- Carries a fan motor's supply through the jet, from the duct's wall to the controller behind the motor.
- Datum: the fan's axis, with z aft from the inlet lip.
- Duct: bore radius 136.5, with a cable slot 14 mm wide and 38 long, centred at z = 250.
- Motor housing: radius 59, up to about 100 °C. Its nearest fins stand 15° to each side.
- Behind: a carrier's spoke, 18 mm wide, with its front face at z = 340. A slot through it is 13 mm wide, from radius 75 to 106.
- Contents: two cables of 10.2 mm and one of 5 mm. They enter by the duct's slot and leave by the spoke's.
- Jet about 45 °C and 140 m/s, with rain; side load about 80 N.
- 48 a year.

The cables need a smooth cover in a fast jet, and the load is only about 80 N. At 48 a year I print it in ASA, which stands weather and needs no mould.

Outside it is 18 mm wide, matching the spoke behind, so the air meets no step. It narrows over the front 36 mm to a nose of 1 mm radius at z = 202.5. With 2 mm walls the inside is 14 mm wide, and the 10.2 mm cables lie one behind the other.

The vane is glued to the duct and the spoke. It stops at radius 60.5, 1.5 mm short of the housing, because ASA softens near 100 °C and must not touch it. The rear and both ends are open, so the cables can turn from one slot to the other. No wall leans more than 17° from the fan's axis, so it prints along that axis without support inside.

The model, in CadQuery:

```python
"""Cable vane."""

import cadquery as cq

BOND = 0.1  # bond line
DUCT_R = 136.5
WALL = 2
MOTOR = (140, 340)  # between the two vane carriers
STATOR_D = 112
WIRE_VANE_T = 18
WIRE_VANE_NOSE = 200
WIRE_VANE_GAP = 1.5

HOUSING_WAIST = STATOR_D / 2 + 3


def make_cable_vane():
    """A hollow vane that hangs in the duct, ahead of the rear carrier's thick vane."""
    def section(half, nose):
        return (
            cq.Workplane("YZ")
            .polyline([(-half, MOTOR[1]), (-half, nose + 30), (0, nose), (half, nose + 30), (half, MOTOR[1])])
            .close()
            .extrude(DUCT_R)
            .edges("|X and (not <Z) and (not >Z)").fillet(60)
            .edges("<Z").fillet(1)
        )

    duct = (
        cq.Workplane("XY")
        .circle(DUCT_R - BOND)
        .circle(HOUSING_WAIST + WIRE_VANE_GAP)
        .extrude(MOTOR[1])
    )
    return (
        section(WIRE_VANE_T / 2, WIRE_VANE_NOSE)
        .cut(section(WIRE_VANE_T / 2 - WALL, WIRE_VANE_NOSE + 8))
        .intersect(duct)
    )


result = make_cable_vane()
```
